A microphone's head tilts on two short pivots, one in each upright. Each needs a nut that is both axle and clamp. Distances run inwards from the upright's inner face.

The upright is 1.75 thick, with a Ø3.2 hole; an M2 × 4 countersunk screw enters from outside, and its cone ends 0.6 short of the inner face. Inside lie a friction washer (0 to 0.5), the head's lug (0.5 to 1.8, hole Ø3.2) and a disc spring, 6 × 3.2 × 0.3, 0.34 high when loaded, with its inner edge towards the nut.

The screw sets 115 N. A hand forcing the head against its stop puts about 180 N across the pivot. The tilt drags the nut with some 30 N mm, so the thread will be locked with adhesive, and the nut must be held while the screw is set. Wires pass close inside. 600 a year.

The lug should turn on a smooth, hard shank and not on a screw thread, so the nut is turned from stainless 303 with a Ø3.1 sleeve, tapped M2 right through.

The stack is 2.14 mm high. The sleeve is 2.7 long, so it reaches 0.56 mm into the upright and is held there as well as by the screw. A hand load at the lug's middle bends it by 180 × 1.15 = 207 N mm, or 86 MPa on the 0.55 mm wall, well under yield. A small countersink at the sleeve's mouth leads the screw in.

The head is Ø4.5, enough to press on the spring's inner edge. It is only 0.8 high and domed, which suits the wires alongside. Two flats, 4 mm apart, take a thin spanner while the screw is set and the adhesive cures.

CAD program (FreeCAD, mm):

```python
"""Pivot nut. Z points inwards; its zero is the head's underside, 2.14 from the upright's inner face."""

import math

import FreeCAD as App
import Part
from FreeCAD import Vector

NUT_D = 3.1
NUT_L = 2.7
NUT_MOUTH = 2.6
NUT_HEAD_D, NUT_HEAD_H, NUT_RIM, NUT_DOME_R, NUT_FLATS = 4.5, 0.8, 0.3, 4.5, 4
NUT_OUTSIDE = [(NUT_D / 2, -NUT_L), (NUT_D / 2, 0), (NUT_HEAD_D / 2, 0), (NUT_HEAD_D / 2, NUT_RIM)]

profile = [(2 / 2, NUT_HEAD_H), (2 / 2, NUT_MOUTH / 2 - 2 / 2 - NUT_L), (NUT_MOUTH / 2, -NUT_L), *NUT_OUTSIDE]
points = [Vector(x, 0, z) for x, z in profile]

# The dome bulges outwards from the rim to the bore
top, rim = points[0], points[-1]
chord = top - rim
sagitta = NUT_DOME_R - math.sqrt(NUT_DOME_R**2 - (chord.Length / 2) ** 2)
outwards = Vector(chord.z, 0, -chord.x).normalize()
dome = Part.Arc(rim, (rim + top) * 0.5 + outwards * sagitta, top).toShape()

outline = Part.Wire(Part.makePolygon(points).Edges + [dome])
nut = Part.Face(outline).revolve(Vector(0, 0, 0), Vector(0, 0, 1), 360)

flats = Part.makeBox(
    NUT_FLATS, 2 * NUT_HEAD_D, 4 * NUT_L, Vector(-NUT_FLATS / 2, -NUT_HEAD_D, -2 * NUT_L)
)
nut = nut.common(flats)  # for a spanner

result = nut
Part.show(result)
```
